The base of a pallet that carries a 150 kg motor between two uprights. Datum: plate centre, underside; x along travel, y to the rear.

- Upright feet on top, 92 x 270 mm, from x = ±342 outward: M8 screws at x = ±354 and ±422, 10 mm pins at x = ±388, all at y = ±118.
- Steel running strips below, 30 mm wide, at y = ±227, on M4 screws at x = 0, ±200 and ±400; rollers bear at y = ±222.
- Side guides 500 mm apart. Ends within x = ±460.
- A sprung 10 mm pin locks either long edge, 10 mm up, in a 15 mm bush 12 mm long: x = -142 at the rear, +142 in front. It stands 7.5 mm into the plate's path as the pallet rolls in.
- Stop noses, 9.7 mm thick, rise 9 mm above the underside at x = 328, y = 190 and x = -328, y = -190. The one at the entry sinks to let the pallet in, then rises behind it; the far one stays up. Each stops it about 20 mm past centre.
- One upright may take 250 N m about x.
- 24 a year.

The lock sets the thickness: a 15 mm bush in the edge of a 20 mm plate leaves 2.5 mm above and below. In steel the plate would weigh about 70 kg, in aluminium 24 kg, so I use 6061 precision plate, routed on a vacuum table. The two bush seats, in its long edges, are then bored on a horizontal mill.

It measures 890 x 499 mm, with 0.5 mm to each guide. Corners slanted 20 x 10 mm push the sprung pin back, since 10 mm exceeds its 7.5 mm. Two channels, 20 mm wide and 11 mm deep, run in from opposite ends and close at 307 mm, 21 mm short of the nose. Channels and bushes repeat after half a turn, so the pallet works either way round.

Over a channel only 9 mm remains. A quarter of the motor's weight and the wrench give 370 + 560 = 930 N at the rollers, 42 mm away: 39 N m on a strip as wide as the foot, or 31 MPa.

The model, in build123d:

```python
"""Carrier plate. Its slanted corners push the lock's sprung pin back as it rolls in."""

from build123d import *

RIGHT, BACK, UP = Vector(1, 0, 0), Vector(0, 1, 0), Vector(0, 0, 1)
FRONT = -BACK
SIDES = (-1, 1)
UNDER_TOP = (Align.CENTER, Align.CENTER, Align.MAX)
PITCH = {3: 0.5, 4: 0.7, 5: 0.8, 6: 1, 8: 1.25, 10: 1.5, 12: 1.75, 16: 2}
LEAD_IN = 0.4
LEG_Z = 81
LEG_L = 360
LEG_TOP = LEG_Z + LEG_L
HEAD_T = 12
BAR_Z = LEG_TOP + HEAD_T
BLOCK_H = 97
BALL_UNIT_H = 10
TRACK_Z = BAR_Z + BLOCK_H + BALL_UNIT_H
RAISED = 250
PLUNGER_THREAD = 26
PLUNGER_PIN = 10
SIDE_RAIL_Y = 240
SIDE_RAIL_W = 20
CLIP_XS = (-420, -142, 142, 420)
CLIP_T = 12
CLIP_Y = SIDE_RAIL_Y + (SIDE_RAIL_W + CLIP_T) / 2
WEAR_T = 4
WEAR_Y = 227
WEAR_SCREWS = (-400, -200, 0, 200, 400)
CARRIER_L, CARRIER_W, CARRIER_T, CARRIER_CORNER, CARRIER_Z = 890, 499, 20, (20, 10), TRACK_Z + RAISED + WEAR_T
LOCK_BUSH = (PLUNGER_PIN + 1, 15, 12)
CARRIER_LOCK = Vector(CLIP_XS[1], CLIP_Y - CLIP_T / 2 + PLUNGER_THREAD, CARRIER_Z + CARRIER_T / 2)  # where the rear lock pin stands
PAWL_X = 378
PAWL_Y = 190
PAWL_NOSE = (-50, 33)
PAWL_CHANNEL, PAWL_PLAY = (20, 11), 21  # width and depth; with 21 of play a nose can rise while the plate's ends stand within x = ±460
UPRIGHT_X = 342
SHOE_L = 92
SHOE_SCREWS = (12, 80)
SHOE_Y = 118


def at(origin, z_dir=UP, x_dir=None):
    """A place, given by where a piece's origin, z and x go."""
    return Plane(Vector(origin), x_dir=x_dir or (RIGHT if abs(Vector(z_dir).X) < 0.9 else BACK), z_dir=z_dir).location


def grid(length, width, z, centre=(0, 0)):
    return [(centre[0] + a * length / 2, centre[1] + b * width / 2, z) for a in SIDES for b in SIDES]


def hole(mouths, into, d, depth, sink=0, fit=False, pitch=0, blind=False):
    """Round holes. sink: across the 90 degree mouth; fit: H7; pitch: tapped, and if blind drilled three pitches deeper."""
    with Locations(*[at(mouth, -into) for mouth in mouths]):
        Cylinder(d / 2, depth, align=UNDER_TOP, mode=Mode.SUBTRACT)
        if blind:
            Cylinder(round(d - pitch + 0.01, 1) / 2, depth + 3 * pitch, align=UNDER_TOP, mode=Mode.SUBTRACT)
        if sink:
            Cone(d / 2, sink / 2, (sink - d) / 2, align=UNDER_TOP, mode=Mode.SUBTRACT)


def tapped(mouths, into, size, depth, blind=True, pitch=None):
    hole(mouths, into, size, depth, pitch=pitch or PITCH[size], blind=blind)


def seat(mouths, into, d, depth):
    hole(mouths, into, d, depth, sink=d + 2 * LEAD_IN, fit=True)


def pawl_channels():
    """Open to the carrier's ends; a pawl's nose meets the closed end of each"""
    start = PAWL_X + PAWL_NOSE[0] - PAWL_PLAY
    length = CARRIER_L / 2 + 10 - start
    with BuildSketch() as channels:
        with Locations(*[(side * (start + length / 2), side * PAWL_Y) for side in SIDES]):
            RectangleRounded(length, PAWL_CHANNEL[0], 4.5)
    return channels.sketch


quarter = [(CARRIER_L / 2, CARRIER_W / 2 - CARRIER_CORNER[1]), (CARRIER_L / 2 - CARRIER_CORNER[0], CARRIER_W / 2)]
half = quarter + [(-x, y) for x, y in quarter[::-1]]
with BuildPart() as plate:
    with BuildSketch():
        Polygon(*half, *[(-x, -y) for x, y in half], align=None)
    extrude(amount=CARRIER_T)
    extrude(pawl_channels(), PAWL_CHANNEL[1], mode=Mode.SUBTRACT)
    tapped([(a * (UPRIGHT_X + x), b * SHOE_Y, 0) for x in SHOE_SCREWS for a in SIDES for b in SIDES], UP, 8, CARRIER_T, blind=False)
    hole(grid(2 * UPRIGHT_X + SHOE_L, 2 * SHOE_Y, 0), UP, 10, CARRIER_T, fit=True)
    tapped([(x, side * WEAR_Y, 0) for x in WEAR_SCREWS for side in SIDES], UP, 4, 10)
    for side in SIDES:  # it locks either way round
        seat([(side * CARRIER_LOCK.X, side * CARRIER_W / 2, CARRIER_T / 2)], FRONT * side, LOCK_BUSH[1], LOCK_BUSH[2] + 1)

result = plate.part
```
